Each corner of a robot's rolling frame needs a part under its tubes that carries both a castor and a levelling foot; one form should serve all four corners, 800 a year. Taking the foot's axis as datum, the end tube's inner face is 23 mm outward and the side tube's is 65 mm to one side, both tubes being 50 mm wide, and the castor's swivel axis is 160 mm inward. The foot is an M20 stem in a 33 mm socket standing on top; the castor has four M8 screws at 105 mm across by 60 along, reaching 7 mm past its own plate, and pushes up with 1 kN, or 3 kN in a knock, through a wheel that trails its swivel axis by 40 mm and can swing to any side.

Left and right corners differ only in which side the side tube lies, so a plate that is symmetrical about the line from foot to castor fits all four. It is 210 mm wide and 270 long, and laps 40 mm under each tube while staying 10 mm inside the frame's outer faces.

The castor pushes the plate up against the tubes. In a 3 kN knock, with the wheel swung away from the side tube, bending over 65 + 40 = 105 mm gives 315 N m; on some 200 mm of 8 mm plate that is about 150 MPa, which S235 bears, as it yields at 235 MPa.

The same 8 mm holds the castor screws' 7 mm of thread, so the four M8 holes are tapped through and need no nuts. The foot's stem passes a 22 mm hole with 1 mm to spare all round. Laser cutting gives the outline and the holes for tapping.

The part in build123d (millimetres):

```python
"""Corner plate, with its upper face at z = 8. The levelling foot (here called the jack) has its axis at (0, -42), not at the origin; +y runs inward to the castor."""

import math
from typing import NamedTuple
from build123d import *

class Holes(NamedTuple):
    """Like holes in one face. way: the side they are cut from; level: the face's place on that axis; spots: on the other two axes."""
    kind: str  # seat (milled bore), drill (through), sink (flat counterbore), tap, ream, dowel (reamed down to the drill's point), way (a blind drilled passage)
    way: str
    level: float
    spots: list
    d: float
    depth: float
    through: bool = False
    lead: float = 0  # lead-in chamfer


def grid(a, b, at=(0, 0)):
    """Four spots, a by b apart."""
    return [(at[0] + i * a / 2, at[1] + k * b / 2) for i, k in ((-1, -1), (1, -1), (1, 1), (-1, 1))]


def box(a0, a1, b0, b1, radius=0):
    """Corners (a, b, radius) of a rectangle."""
    return [(a0, b0, radius), (a1, b0, radius), (a1, b1, radius), (a0, b1, radius)]


def turns(corners):
    """For each corner: its point, radius, the directions in and out, and the turn in radians (left is positive)."""
    points = [Vector(c[0], c[1]) for c in corners]
    for k, here in enumerate(points):
        before, after = (here - points[k - 1]).normalized(), (points[(k + 1) % len(points)] - here).normalized()
        yield here, (corners[k][2] if len(corners[k]) > 2 else 0), before, after, math.atan2(before.cross(after).Z, before.dot(after))


WAYS = {"+X": (1, 0, 0), "-X": (-1, 0, 0), "+Y": (0, 1, 0), "-Y": (0, -1, 0), "+Z": (0, 0, 1), "-Z": (0, 0, -1)}
PITCH = {3: 0.5, 4: 0.7, 5: 0.8, 6: 1, 8: 1.25, 10: 1.5, 12: 1.75, 16: 2, 20: 2.5}
TAP_RUNOUT = 2  # pitches of drilled hole under a blind thread
DRILL_POINT = 140
WORLD = Location()
CORNER_PLATE = box(-105, 105, -105, 165, 10)
CORNER_T = 8
JACK_AT, CASTOR_AT, CASTOR_BOLTS = (0, -42), (0, 118), (105, 60)  # on a corner plate; the wheel swivels clear of the jack
CORNER_HOLES = [Holes("tap", "+Z", CORNER_T, grid(*CASTOR_BOLTS, CASTOR_AT), 8, CORNER_T, True)]
JACK_SCREW = 20


def point(axis, level, a, b):
    """The point at this level on the axis; a and b lie on the other two, in the order x, y, z."""
    return {"X": (level, a, b), "Y": (a, level, b), "Z": (a, b, level)}[axis[-1]]


def facing(way, level, at=(0, 0), turn=0):
    """A place on a face, with its z pointing that way."""
    return Plane(point(way, level, *at), x_dir=(0, 1, 0) if way[1] == "X" else (1, 0, 0), z_dir=WAYS[way]).location * Rot(0, 0, turn)


def outline(corners):
    """A sketch of straight lines through corners (a, b, radius), each rounded by its radius."""
    stops = []
    for here, radius, before, after, turn in turns(corners):
        back = radius * abs(math.tan(turn / 2))
        crown = here + (after - before).normalized() * radius * (1 / math.cos(turn / 2) - 1) if radius else None
        stops.append((here - before * back, crown, here + after * back))
    edges = []
    for (start, crown, end), following in zip(stops, stops[1:] + stops[:1]):
        edges += [Edge.make_three_point_arc(start, crown, end)] if crown is not None else []
        edges += [Edge.make_line(end, following[0])] if (following[0] - end).length > 1e-6 else []
    face = Face(Wire(edges))
    return face if face.normal_at().Z > 0 else -face


def disc(d, at=(0, 0)):
    return Pos(*at) * Face(Wire.make_circle(d / 2))


def pierced(sketch, *windows):
    return sketch.cut(*windows).faces()[0]


def chamfered(steps):
    """A turned section (diameter, height, chamfer) as points (radius, height)."""
    points = []
    for here, size, before, after, _ in turns([(s[0] / 2, *s[1:]) for s in steps]):
        points += [here - before * size, here + after * size] if size else [here]
    return [(p.X, p.Y) for p in points]


def profile(steps, place=WORLD):
    """The sketch of a turned section, beside the z axis of its place."""
    return place * (Plane.XZ.location * outline(chamfered(steps)))


def hole_section(holes):
    d, depth = holes.d, holes.depth
    mouth = [(0, 0), (d + 2 * holes.lead, 0), (d, -holes.lead)] if holes.lead else [(0, 0), (d, 0)]
    if holes.kind in ("tap", "ream") and not holes.through:
        core, more = (d - PITCH[d], TAP_RUNOUT * PITCH[d]) if holes.kind == "tap" else (d - 0.2, 1)
        return mouth + [(d, -depth), (core, -depth), (core, -depth - more), (0, -depth - more - core / 2 / math.tan(math.radians(DRILL_POINT / 2)))]
    return mouth + [(d, -depth), (0, -depth - (holes.kind in ("dowel", "way")) * d / 2 / math.tan(math.radians(DRILL_POINT / 2)))]


def cut_holes(*patterns):
    """The hole feature: cuts each pattern from the piece that is being built."""
    tools = [(holes, Solid.revolve(profile(hole_section(holes)), 360, Axis.Z)) for holes in patterns]
    if tools:
        add([facing(holes.way, holes.level, at) * tool for holes, tool in tools for at in holes.spots], mode=Mode.SUBTRACT)


def plate(blank, thickness, *patterns):
    """A flat piece, from z = 0 up."""
    with BuildPart() as piece:
        extrude(blank, thickness, dir=(0, 0, 1))
        cut_holes(*patterns)
    return piece.part


result = plate(pierced(outline(CORNER_PLATE), disc(JACK_SCREW + 2, JACK_AT)), CORNER_T, *CORNER_HOLES)
```
